Roller cages creep along a sliding jaw unless something holds them. This part keeps two cages on the jaw and covers both of the jaw's ends.

From the middle of the jaw's back face (z = 0, body above):
- The jaw is 14.4 mm long, 8 mm wide and 5.3 mm high. The edges at both ends of its back have a 0.4 mm chamfer.
- The cages are 12.4 mm long, centred at y = ±4.25, z = -1.5. They move 1 mm each way from the middle.
- The jaw slides in a channel 9 mm wide with its floor at z = 0.7. At cage height each wall has a 90 degree vee, its root at y = ±5.31.
- A drive foot, 9.4 x 4.8 mm with round ends, clamps down on the back, with an M2 screw at x = 0.7 and 2 mm dowels 2.9 mm to each side.
- With the gripper shut, the middle plane is 0.8 mm from the jaw's inner end, and the part may not reach it.

The loads are only the cages' creep. Greased, dry indoors. Make 2,000 a year.

There is 0.8 mm at the jaw's end and 0.7 mm above its back, so thin sheet is the natural choice. I laser-cut 0.4 mm 304 and bend both ends down to a U. The drive foot clamps it, so it needs no screw of its own.

Inside, the U measures 14.8 mm. That gives 0.2 mm of play at each end of the jaw, and the cages at full shift still have 0.2 mm left. At the inner end 0.2 mm remains to the middle plane. Over the back, 0.3 mm remains to the channel's floor.

A flange as wide as the jaw would miss most of each cage. So each flange has pointed ears at cage height that reach y = ±4.71, into the guide's vees but clear of their roots.

One 8.4 x 2.2 mm slot passes the screw and both dowels. It lets the plate be centred on the jaw before it is clamped.

CAD program (CadQuery, mm):

```python
"""End plate. A U that lies on the slider's back and covers both its ends; its ears keep the cages in."""

import math
import cadquery as cq

FINGER_L = 16
DOWEL_PASS = 2.2
FINGER_W = 8
SHUT = 3
SLIDER_L, SLIDER_TOP = 14.4, 21.3
PLATE_T, PLATE_R = 0.4, 0.4  # end plate: sheet and inside bend radius
PLATE_PLAY, PLATE_GAP = 0.2, 0.4  # at each end of the slider; between the two plates when shut
PLATE_INSIDE = SLIDER_L + 2 * PLATE_PLAY
SLIDER_X = PLATE_GAP / 2 + SHUT + PLATE_T + PLATE_INSIDE / 2
CHANNEL_W = 9
RACE_Y, RACE_Z = (CHANNEL_W + FINGER_W) / 4, 19.8  # centre line of a roller row
ROLLER_D = 1.5
VEE = ROLLER_D / math.sqrt(2)  # from the row's centre to the root of each 90 degree vee
EAR_TIP, EAR_PLAY = 0.15, 0.45  # the plate's ears reach into the guide's vees
FOOT_X = 11.7
RACK_DOWEL_DX = 2.9  # a dowel on each side of the drive foot's screw
PLATE_SLOT = 2 * (RACK_DOWEL_DX + PLATE_PLAY) + DOWEL_PASS


def ear_corners():
    """One side of an end plate's flange, as (y, z) from the slider's back."""
    z, tip = RACE_Z - SLIDER_TOP, RACE_Y + VEE - EAR_PLAY - EAR_TIP
    root = tip + EAR_TIP - FINGER_W / 2
    return [(FINGER_W / 2, z + root), (tip, z + EAR_TIP), (tip, z - EAR_TIP), (FINGER_W / 2, z - root), (FINGER_W / 2, FINGER_L - SLIDER_TOP)]


inside = (
    cq.Workplane("XY", origin=(0, 0, -SLIDER_TOP))
    .box(PLATE_INSIDE, 2 * CHANNEL_W, SLIDER_TOP, centered=(True, True, False))
    .edges("|Y and >Z")
    .fillet(PLATE_R)
)
# for the drive foot's screw and dowels; it lets the plate be centred before it is clamped
slot = cq.Workplane("XY", origin=(FOOT_X - SLIDER_X, 0, 0)).slot2D(PLATE_SLOT, DOWEL_PASS).extrude(PLATE_T)

side = [(FINGER_W / 2, PLATE_T), *ear_corners()]
plate = (
    cq.Workplane("YZ")
    .polyline([(-y, z) for y, z in side] + side[::-1])
    .close()
    .extrude(PLATE_INSIDE / 2 + PLATE_T, both=True)
    .edges("|Y and >Z")
    .fillet(PLATE_R + PLATE_T)
    .cut(inside)
    .cut(slot)
)

result = plate
```
